This piece keeps a pinion from sliding off the shaft of a servomotor that turns a robot. A key carries the torque; only axial holding is asked here.

- Shaft: 35 mm across, with an M8 thread in its end.
- Pinion: its inner shoulder stands 0.5 mm beyond the shaft's end, and has a 0.5 mm chamfer at the 35 mm bore. The keyway, 10 mm wide, runs through the shoulder and reaches 20.8 mm from the axis.
- Above the shoulder the pinion has a round pocket, 44 mm across and 19.5 mm deep. Washer and screw head must stay inside it.
- Screw: M8 × 20 cap screw, head 13 mm across and 8 mm high.
- The gear is straight-toothed, so running thrust is small.
- It works beside greased gears.
- Quantity: 1,000 a year, one in each robot.

The screw pulls in the middle while the pinion offers only a ring from 36 mm outward, so the part has to be a stiff disc rather than a standard M8 washer.

It is 42 mm across. That gives a 3 mm wide seat on the shoulder and 1 mm of play a side in the 44 mm pocket. The keyway breaks the seat at one place and takes about 8% of its area, which the light thrust allows. The hole is 9 mm, which leaves a ring for the 13 mm head to bear on. At 4 mm thick, disc and head together take 12 of the pocket's 19.5 mm. If the disc dishes under the screw, the shaft's end lies 0.5 mm below and backs it up.

C45 plate is cut by laser and tumbled to take off the burrs, then oiled. Both faces stay as rolled.

CAD program (CadQuery, mm):

```python
"""Pinion washer."""

import cadquery as cq

CLEAR_HOLE = {3: 3.4, 4: 4.5, 5: 5.5, 6: 6.6, 8: 9, 10: 11, 12: 13.5, 16: 17.5, 20: 22}

PINION_WASHER_T = 4

result = cq.Workplane("XY").circle(21).circle(CLEAR_HOLE[8] / 2).extrude(PINION_WASHER_T)
```
